- Holds two AA cells side by side, head to tail, on top of a small car. Pupils change them by hand.
- Datum: middle of the underside; x across the cells, y along them, in mm.
- Cells: at most 14.5 across and 50.5 long, 14.5 apart.
- Contacts: 2.4 mm rivets at x ±7.25, height 8.25, clamping 1.2 of wall; tails 4.8 across. Between the contact plates (0.3 thick) the cells need 54.6.
- Plus contacts: domes 1.2 proud of the wall, at (−7.25, +y) and (7.25, −y). The opposite ends have springs of 5 N.
- Two 1.2 mm wires run from the −y end to a 4 mm hole in the board at (0, −8).
- Fixed by tape, 30 × 52.
- Room: x ±19.5, y ±34.
- 30 N down on a cell.
- 100,000 a year; two mould slides at most.

The 54.6 mm for the cells and two 0.3 mm plates give 55.2 mm inside. With end walls of 1.4 mm the holder is 58 mm long. It is 31.6 mm wide and moulded in ABS, which lets the clips flex.

Four clips, each 13.5 mm long, curl over the cells to 50 degrees above their middles. Two ribs between the cells keep each one pushed under its clips. A 21 mm gap between the clips takes a finger.

Above each plus contact a ramp leads the cell's pip onto the dome. The free spring stands 6.5 mm off its plate and leaves 48.4 mm, so the cell's flat end first pushes it back by about 2 mm; then the cell is pressed down. Clips and ramps are undercut, so slots in the floor let the mould reach them from below. That saves the two slides for the end walls' holes.

The cells rest on the 1.1 mm floor, so the 30 N goes into the tape and board. The wires enter by a notch in the end wall and leave through a 4 mm floor hole.

A cell put in the wrong way round still touches both contacts, so pupils must see which way each one goes. Marks 4 mm across and 0.3 mm deep are sunk into the floor: + at (−7.25, 20) and (7.25, −20), − at (7.25, 20) and (−7.25, −20). They leave 0.8 mm of floor on the tape. They show the way, but don't stop a cell that is put in against them.

CAD program (FreeCAD, mm):

```python
"""Holder."""

import math
import FreeCAD as App
import Part
from FreeCAD import Vector

DRAFT = 0.6
SLOPE = math.tan(math.radians(DRAFT))
SIDES = (-1, 1)
WIRE_HOLE_Y = -8
WIRE_HOLE_D = 4
CELL_D = 14.3
CELL_PITCH = 14.5
HOLDER_W = 31.6
HOLDER_L = 58
HOLDER_H = 12.3
HOLDER_R = 3
FLOOR_T, END_T, SIDE_T = 1.1, 1.4, 1.1
SIDE_INSIDE = HOLDER_W / 2 - (FLOOR_T + CELL_D / 2) * SLOPE - SIDE_T
CELL_Z = FLOOR_T + CELL_D / 2
CLIP_FROM, CLIP_TO, CLIP_WRAP, CLIP_LIP_T, FINGER_DIP = 10.5, 24, 50, 1, 1.2  # the clips curl over the cells to this angle above their middles
CLIP_DIR = Vector(math.cos(math.radians(CLIP_WRAP)), 0, math.sin(math.radians(CLIP_WRAP)))
CLIP_LIP = Vector(CELL_PITCH / 2, 0, CELL_Z) + CLIP_DIR * (CELL_D / 2)
CLIP_TOP = CLIP_LIP.z + CLIP_LIP_T
KEEL_T, KEEL_TOP = 0.9, 6  # ribs between the cells keep each one under its clips
MARK_L, MARK_W, MARK_DEPTH, MARK_Y = 4, 0.8, 0.3, 20  # + and - in the floor show which way each cell goes
RECESS_D, RECESS_DEPTH, NOTCH_W, NOTCH_H, END_HOLE_D = 6.6, 0.2, 3.8, 1.6, 2
EYELET_HOLE = 2.6
EYELET_HEAD_D = 4.8
EYELET_RIM = 0.25
CONTACT_D, CONTACT_T = EYELET_HEAD_D, 0.3
RAMP_W, RAMP_FOOT, RAMP_PROUD = 4, CELL_Z + CONTACT_D / 2 + 0.1, CONTACT_T + EYELET_RIM + 0.05  # it leads the pip onto the dome
CONTACT_Y = HOLDER_L / 2 - END_T


def polygon(points):
    return Part.Face(Part.makePolygon(points + points[:1]))


def block(length, width, height, x, y, z):
    """A box centred on x and y, standing on z."""
    return Part.makeBox(length, width, height, Vector(x - length / 2, y - width / 2, z))


def drafted_block(length, width, z, height, slope):
    """A block on the z axis, length by width at z, whose sides lean in by slope on the way up."""
    x1, y1 = length / 2, width / 2
    x2, y2 = x1 - height * slope, y1 - height * slope
    wedge = Part.makeWedge(-x1, z, -y1, -y2, -x2, x1, z + height, y1, y2, x2)
    return wedge.rotated(Vector(0, 0, 0), Vector(1, 0, 0), 90)


def round_foot(shape, radius):
    """Round the two bottom edges along x of a block on the z axis."""
    foot = shape.BoundBox.ZMin + 0.01
    return shape.makeFillet(radius, [e for e in shape.Edges if e.CenterOfMass.z < foot and abs(e.CenterOfMass.x) < 0.01])


def half_turn(shape):
    return shape.rotated(Vector(0, 0, 0), Vector(0, 0, 1), 180)


def tangent_arc(start, end, tangent):
    """The arc from start to end that leaves start along tangent."""
    chord = end - start
    along = Vector(chord).normalize()
    bisector = Vector(tangent).normalize() + along
    middle = start + bisector * (chord.Length / 2 / bisector.dot(along))
    return Part.Arc(start, middle, end).toShape()


def clip_section():
    """The part of a side wall that curls over its cell; its lip lies on the cell, and its end slopes so that a cell cams it open."""
    outer = Vector(SIDE_INSIDE + SIDE_T, 0, CELL_Z)
    inner = Vector(SIDE_INSIDE, 0, CELL_Z)
    back = CLIP_LIP + CLIP_DIR * CLIP_LIP_T
    return Part.Face(Part.Wire([
        Part.LineSegment(inner, outer).toShape(),
        tangent_arc(outer, back, Vector(-SLOPE, 0, 1)),
        Part.LineSegment(back, CLIP_LIP).toShape(),
        tangent_arc(inner, CLIP_LIP, Vector(0, 0, 1)),
    ]))


def clip_outline():
    outline = polygon([
        Vector(0, CLIP_FROM, CELL_Z),
        Vector(0, CLIP_TO, CELL_Z),
        Vector(0, CLIP_TO - 0.3, CLIP_TOP),
        Vector(0, CLIP_FROM + 0.3, CLIP_TOP),
    ]).extrude(Vector(HOLDER_W, 0, 0))
    top = [e for e in outline.Edges if e.CenterOfMass.z > CLIP_TOP - 0.01 and abs(e.CenterOfMass.x - HOLDER_W / 2) < 0.01]
    return outline.makeFillet(1.5, top)


def clip_windows():
    """The slots in the floor through which the cavity forms the undersides of the clips."""
    near, far = CLIP_LIP.x - 0.3, SIDE_INSIDE + 0.1
    window = drafted_block(far - near, CLIP_TO - CLIP_FROM + 0.6, 0, CLIP_LIP.z, SLOPE)
    return [window.translated(Vector(x * (near + far) / 2, y * (CLIP_FROM + CLIP_TO) / 2, 0)) for x in SIDES for y in SIDES]


def plus_ramp():
    """On the +y end wall, above the plus contact at x = -7.25."""
    x = -CELL_PITCH / 2 - RAMP_W / 2
    return polygon([
        Vector(x, CONTACT_Y - RAMP_PROUD, RAMP_FOOT),
        Vector(x, CONTACT_Y + 0.2, RAMP_FOOT),
        Vector(x, CONTACT_Y + 0.2, HOLDER_H),
        Vector(x, CONTACT_Y + 0.05, HOLDER_H),
    ]).extrude(Vector(RAMP_W, 0, 0))


def ramp_windows():
    """The slots in the floor through which the cavity forms the undersides of the ramps."""
    window = drafted_block(RAMP_W + 0.4, 1.6, 0, RAMP_FOOT, SLOPE)
    window = window.translated(Vector(-CELL_PITCH / 2, CONTACT_Y + RAMP_FOOT * SLOPE + 0.03 - 0.8, 0))
    return [window, half_turn(window)]


half = HOLDER_W / 2
body = polygon([
    Vector(-half, -HOLDER_L / 2, 0),
    Vector(half, -HOLDER_L / 2, 0),
    Vector(half - HOLDER_H * SLOPE, -HOLDER_L / 2, HOLDER_H),
    Vector(HOLDER_H * SLOPE - half, -HOLDER_L / 2, HOLDER_H),
]).extrude(Vector(0, HOLDER_L, 0))
body = body.makeFillet(HOLDER_R, [e for e in body.Edges if e.CenterOfMass.z > HOLDER_H - 0.01 and abs(e.CenterOfMass.y) < 0.01])

# the pocket between the walls, and the opening above the side walls
lean = (CELL_Z - FLOOR_T) * SLOPE
pocket = drafted_block(2 * (SIDE_INSIDE - lean), 2 * (CONTACT_Y - lean), FLOOR_T, HOLDER_H, -SLOPE)
pocket = round_foot(pocket, 0.5)
opening = drafted_block(HOLDER_W + 2, 2 * CONTACT_Y, CELL_Z, HOLDER_H, -SLOPE)
opening = round_foot(opening, 1.5)
body = body.cut(pocket).cut(opening).removeSplitter()

for window in clip_windows() + ramp_windows():
    body = body.cut(window)

dip = block(2 * HOLDER_W, 2 * CLIP_FROM - 1, 2 * FINGER_DIP, 0, 0, CELL_Z - FINGER_DIP)
dip = dip.makeFillet(1, [e for e in dip.Edges if abs(e.CenterOfMass.x) < 0.01])
body = body.cut(dip)

clip = clip_section().extrude(Vector(0, HOLDER_L / 2, 0)).common(clip_outline())
added = [clip, clip.mirror(Vector(0, 0, 0), Vector(0, 1, 0)), plus_ramp()]
added += [half_turn(s) for s in added]

keel_lean = (KEEL_TOP - FLOOR_T) * SLOPE
keel = drafted_block(KEEL_T + 2 * keel_lean, CLIP_TO - CLIP_FROM - 1 + 2 * keel_lean, FLOOR_T, KEEL_TOP - FLOOR_T, SLOPE)
added += [keel.translated(Vector(0, s * (CLIP_FROM + CLIP_TO + 1) / 2, 0)) for s in SIDES]
body = body.multiFuse(added).removeSplitter()

for x in SIDES:
    for y in SIDES:
        mark = block(MARK_L, MARK_W, MARK_DEPTH, x * CELL_PITCH / 2, y * MARK_Y, FLOOR_T - MARK_DEPTH)
        if x != y:  # the upright of each +, at the plus contacts' ends
            upright = block(MARK_W, MARK_L, MARK_DEPTH, x * CELL_PITCH / 2, y * MARK_Y, FLOOR_T - MARK_DEPTH)
            mark = mark.fuse(upright).removeSplitter()
        body = body.cut(mark)

for s in SIDES:
    body = body.cut(Part.makeCylinder(WIRE_HOLE_D / 2, FLOOR_T + 2, Vector(0, s * WIRE_HOLE_Y, -1)))

for x in SIDES:
    for s in SIDES:
        at = Vector(x * CELL_PITCH / 2, s * HOLDER_L / 2, CELL_Z)
        inward = Vector(0, -s, 0)
        body = body.cut(Part.makeCylinder(RECESS_D / 2, RECESS_DEPTH, at, inward))
        body = body.cut(Part.makeCylinder(EYELET_HOLE / 2, END_T + 0.5, at, inward))

body = body.cut(Part.makeCylinder(END_HOLE_D / 2, END_T + 0.5, Vector(0, HOLDER_L / 2, CELL_Z), Vector(0, -1, 0)))
body = body.cut(block(NOTCH_W, 2 * END_T + 0.4, NOTCH_H, 0, -HOLDER_L / 2, FLOOR_T + 0.1))

result = body.removeSplitter()
Part.show(result)
```
